- The part that holds a set of crossed blades in its holder and takes their thrust, on a hand-operated potato cutter.
- Datum: grid centre, axes along the blades. The grid stands on the corner at (−, −).
- Holder behind it: aluminium ring, 114 mm square with 9 mm corners, 12.7 mm thick. M4 threads at (47.4, 47.4), (−51.5, 0) and (0, −51.5).
- The blades are 90.7 mm long and press forward on this part with their ends. Their middles stand 3 mm beyond the holder's face over the inner 71 mm. Strips leave through an 85.7 mm square.
- M6 threads with wing nuts pass through at (47.4, −47.4), (−47.4, 47.4) and (−47.4, −47.4). They end 12.3 mm beyond the holder's face, and the nuts are 4.5 mm thick.
- Thrust 1,500 N, of which one lower side can take 880 N.
- Washed daily; 4,000 a year.

A flat plate does this job, so I laser cut it from 304 stainless and tumble the edges smooth for the hands that wash it. The outline follows the holder, 114 mm square. The 85.7 mm opening leaves 2.5 mm of every blade end bearing on the rim.

The worst side spans 95 mm between wing nuts and takes 880 N. Left free, it would see 880 × 95 / 8 = 10.5 N·m, or about 180 MPa, close to yield. The mid-side screw ties it to the stiff holder and makes two spans of about 47 mm with 440 N each: 440 × 47 / 8 = 2.6 N·m. Beside the screw hole the section is 9.6 × 5 mm, so the stress is about 65 MPa.

At 5 mm the plate also surrounds the blades' backs, which stand 3 mm into the opening. The wing nuts still find full thread.

Holes are 6.6 mm for the M6 threads and 4.5 mm for the M4 screws. The top corner has only a screw, so I would test it at full thrust.

The model, in OpenSCAD:

```openscad
// Cover.

$fn = 96;

ROD_Y = 67;
PITCH = 9.525;
BLADES = 8;
OPENING = (BLADES + 1) * PITCH;
OPENING_R = 6;
HOLDER_A = 114;
HOLDER_R = 9;
COVER_T = 5;
STUD_HOLE_D = 6.6;
COVER_HOLE_D = 4.5;
CORNER = ROD_Y / sqrt(2);
RIM = 51.5;
ROD_HOLES = [for (side = [-1, 1]) [side * CORNER, -side * CORNER]];
STUD_HOLE = [-CORNER, -CORNER];
SCREW_HOLES = [[CORNER, CORNER], [-RIM, 0], [0, -RIM]];

module rounded_square(size, r) {
    offset(r = r)
        square(size - 2 * r, center = true);
}

module holes(points, d) {
    for (p = points)
        translate(p)
            circle(d = d);
}

module cover() {
    linear_extrude(COVER_T)
        difference() {
            rounded_square(HOLDER_A, HOLDER_R);
            rounded_square(OPENING, OPENING_R);
            holes(concat(ROD_HOLES, [STUD_HOLE]), STUD_HOLE_D);
            holes(SCREW_HOLES, COVER_HOLE_D);
        }
}

cover();
```
